In this toy gearbox a crown gear must drive its steel shaft by friction only, so that a child can hold the shaft without harm. We need the piece that carries the gear and backs up its spring. There are two per toy, 400,000 a year.

Datum: the underside of the shaft's head, z = 0, with z along the shaft.
- Shaft: the neck is 3.5 mm across and 7.6 mm long, with a knurl 0.1 mm proud. Beyond it the shaft is 3 mm, knurled to 3.2 near the tip. The piece goes on from the tip.
- Crown gear: bears on the head, bore 5.4 mm, from z = 0 to 4.65.
- Spring: stands on the gear at z = 1.25 and must be held to 5.2 mm. It is up to 8.9 mm across and pushes with up to 9 N.
- The case wall starts at z = 8.8 on the axis, and at 8 where the radius is 4.6 mm.

A moulded acetal sleeve with a flange carries the gear and backs up the spring in one piece, and lets the gear slip on it. The gear is acetal too, and that pair can squeak and wear; but it slips only while the shaft is held, and the spring presses the gear on the steel head, not on the sleeve.

The bore is 3.49 mm, so it slides over the 3.2 mm tip knurl and bites only on the neck's. A lead-in at the head end starts the press, which stops against the head; that stop sets the spring's length without a gauge.

The sleeve is 5.2 mm across with a slight taper for the mould, a running fit in the gear's 5.4 mm bore. The flange is 9.2 mm across, to cover the larger spring, and 1 mm thick. It starts at z = 6.45, which holds the spring at 5.2 mm. Past the flange the sleeve runs on to z = 8.4, so the grip covers the whole neck while the end stays clear of the case. Both shafts take the same hub; only the springs differ.

The part in CadQuery (millimetres):

```python
"""Slip hub. Pressed on the neck, up to the head. The crown gear turns on its sleeve, and its flange takes the spring.

The underside of the shaft's head lies at z = 3.75 (CROWN_ROOT) here: take 3.75 off each height for the brief's z.
"""

import cadquery as cq

CROWN_ROOT = 3.75
KNURL_FIT = 0.01
SHAFT_NECK = (3.5, 7.6)
SLIP_SLEEVE, SLIP_FLANGE, SLIP_SEAT, SLIP_END = 5.2, 9.2, 10.2, 12.15  # two diameters, two heights

r, seat = SLIP_SLEEVE / 2, (SHAFT_NECK[0] - KNURL_FIT) / 2
slip_hub = (
    cq.Workplane("XZ")
    .polyline([
        (seat + 0.2, CROWN_ROOT),
        (r - 0.03, CROWN_ROOT),
        (r + 0.04, SLIP_SEAT),
        (SLIP_FLANGE / 2, SLIP_SEAT),
        (SLIP_FLANGE / 2, SLIP_SEAT + 1),
        (r + 0.3, SLIP_SEAT + 1),
        (r, SLIP_END),
        (seat, SLIP_END),
        (seat, CROWN_ROOT + 0.3),
    ])
    .close()
    .revolve(360, (0, 0, 0), (0, 1, 0))
)

result = slip_hub
```
